Joins two shells of a serving robot at its narrow waist, round a steel mast. Heights are from the seam between the shells; plan positions from the mast's axis.
- Lower shell: bore 100.7 mm across at the seam, centre 22.6 mm ahead. Going down 10 mm, its radius grows 0.9 mm and its centre moves 1.5 mm forward. The ring is bonded into it.
- Upper shell: the same bore, continuing upward with the same taper and lean. It must drop on vertically. Four M3 screws, 8 mm up and, seen from the bore's own centre, 45° off front, rear and sides, reach 4 mm inside it.
- Mast: 40 mm across. The ring slides down it past two nut heads, 13 mm across, which stand 1.5 mm off its rear.
- A 3 mm lead with a small plug passes 23 mm to the robot's left of the axis.
- A 40 N sideways push on the upper shell.
- 60 a year.

Half of this ring follows a leaning, tapering bore and half must not, so it is printed in PA12 powder.

Below the seam it reaches 18 mm down and copies the lower shell, with 0.15 mm for glue. Above, it stands up 16 mm as a spigot. If that part leaned with the upper shell, its rear would catch the shell's rim on the way down. So its radius shrinks by 2.1 mm while its centre moves back 2.3 mm, and the rear stays almost upright.

The wall is about 7 mm thick, for the four melted-in M3 inserts. A 4 mm lid closes the top and surrounds the mast with 0.3 mm of play, which centres both shells. A 15 mm keyway behind the mast lets the nut heads by. A notch beside it leaves an opening of about 8 × 10 mm for the lead and plug.

CAD program (CadQuery, mm):

```python
"""Waist ring.

z counts from the floor, and the seam lies at WAIST_Z. The mast's axis is at x = 0, y = MAST_Y.
The robot faces -y, and its left is +x. Turns go round the shells' centre, from the front toward +x.
"""

import math
import cadquery as cq

SKIRT_Z, BODY_STEP = 40, 75
BODY_ROWS = [(256, 0), (254, 0), (248, 0), (238, -9), (223, -23), (201, -37), (164, -56), (120, -73),
             (89, -77), (72, -71), (62, -60), (55, -50), (48, -38), (40, -27), (34, -16), (35, -17)]
WAIST_Z = 872
WALL = 4
GLUE = 0.15
WAIST_SCREW_Z = 880
WAIST_TURNS = (45, 135, 225, 315)
MAST_Y = -26
MAST_D = 40
MAST_SLIP = 40.6
KEYWAY = (15, 45)  # lets the ring pass the nut heads on the mast's rear; half the second figure is its reach from the mast's axis
RELEASE_NOTCH = (16, 10)  # the 3 mm lead and its plug pass here, beside the mast


def row(z):
    """Radius and middle y of the body at a height: a cubic B-spline on BODY_ROWS."""
    k = min(max(int((z - SKIRT_Z) // BODY_STEP), 0), len(BODY_ROWS) - 2)
    t = (z - SKIRT_Z) / BODY_STEP - k
    ends = [tuple(2 * a - b for a, b in zip(*pair)) for pair in (BODY_ROWS[:2], BODY_ROWS[:-3:-1])]
    near = [ends[0], *BODY_ROWS, ends[1]][k:k + 4]
    shares = ((1 - t) ** 3, 3 * t ** 3 - 6 * t * t + 4, -3 * t ** 3 + 3 * t * t + 3 * t + 1, t ** 3)
    return [sum(s * r[i] for s, r in zip(shares, near)) / 6 for i in (0, 1)]


def ring(z, under=0):
    """Half width, half depth and middle y of the section that lies so far under the skin."""
    (r, y), (r1, y1) = row(z), row(z + 0.01)
    dr, dy = (r1 - r) * 100, (y1 - y) * 100
    front, rear = y - r + under * math.hypot(1, dy - dr), y + r - under * math.hypot(1, dy + dr)
    return r - under * math.hypot(1, dr), (rear - front) / 2, (rear + front) / 2


def skin(low, top, under=0):
    """The solid body between two heights."""
    count = max(round((top - low) / 25), 4)
    sections = []
    for z in (low + (top - low) * k / count for k in range(count + 1)):
        wide, deep, y = ring(z, under)
        sections.append(cq.Workplane("XY", origin=(0, y, z)).ellipse(wide, deep).val())
    return cq.Workplane(obj=cq.Solid.makeLoft(sections))


def on_skin(z, turn):
    """A place on the body's outside: its z points outward, its y up the wall."""
    def point(height):
        r, y = row(height)
        return cq.Vector(r * math.sin(math.radians(turn)), y - r * math.cos(math.radians(turn)), height)
    level = cq.Vector(math.cos(math.radians(turn)), math.sin(math.radians(turn)), 0)
    return cq.Plane(origin=point(z), xDir=level, normal=level.cross(point(z + 0.1) - point(z - 0.1)))


WAIST_SCREWS = [on_skin(WAIST_SCREW_Z, turn) for turn in WAIST_TURNS]


def mast_hole(d):
    """A hole that slides down the mast, with a keyway for the rivet nuts."""
    seam = cq.Workplane("XY", origin=(0, MAST_Y, WAIST_Z))
    keyway = (
        seam.center(0, KEYWAY[1] / 4)
        .rect(KEYWAY[0], KEYWAY[1] / 2)
        .extrude(MAST_D, both=True)
        .edges("|Z")
        .fillet(1)
    )
    return cq.Workplane("XY", origin=(0, MAST_Y, WAIST_Z)).circle(d / 2).extrude(MAST_D, both=True).union(keyway)


low, top = WAIST_Z - 18, WAIST_SCREW_Z + 8
wide, _, y = ring(WAIST_Z, WALL + GLUE)

# the part above the seam lets the upper shell come straight down
upper = (
    cq.Workplane("XY", origin=(0, y, WAIST_Z))
    .circle(wide - 0.2)
    .workplane(offset=top - WAIST_Z)
    .center(0, 2.3)
    .circle(wide - 2.3)
    .loft()
)
notch = (
    cq.Workplane("XY", origin=(MAST_D / 2, MAST_Y, WAIST_Z))
    .slot2D(*RELEASE_NOTCH)
    .extrude(MAST_D)
)
spigot = (
    skin(low, WAIST_Z, WALL + GLUE)
    .union(upper)
    .cut(skin(low - 1, top - 4, WALL + 7))
    .cut(mast_hole(MAST_SLIP))
    .cut(notch)
)
for place in WAIST_SCREWS:
    spigot = spigot.cut(cq.Workplane(place).workplane(offset=-WALL).circle(2).extrude(-7))

result = spigot
```
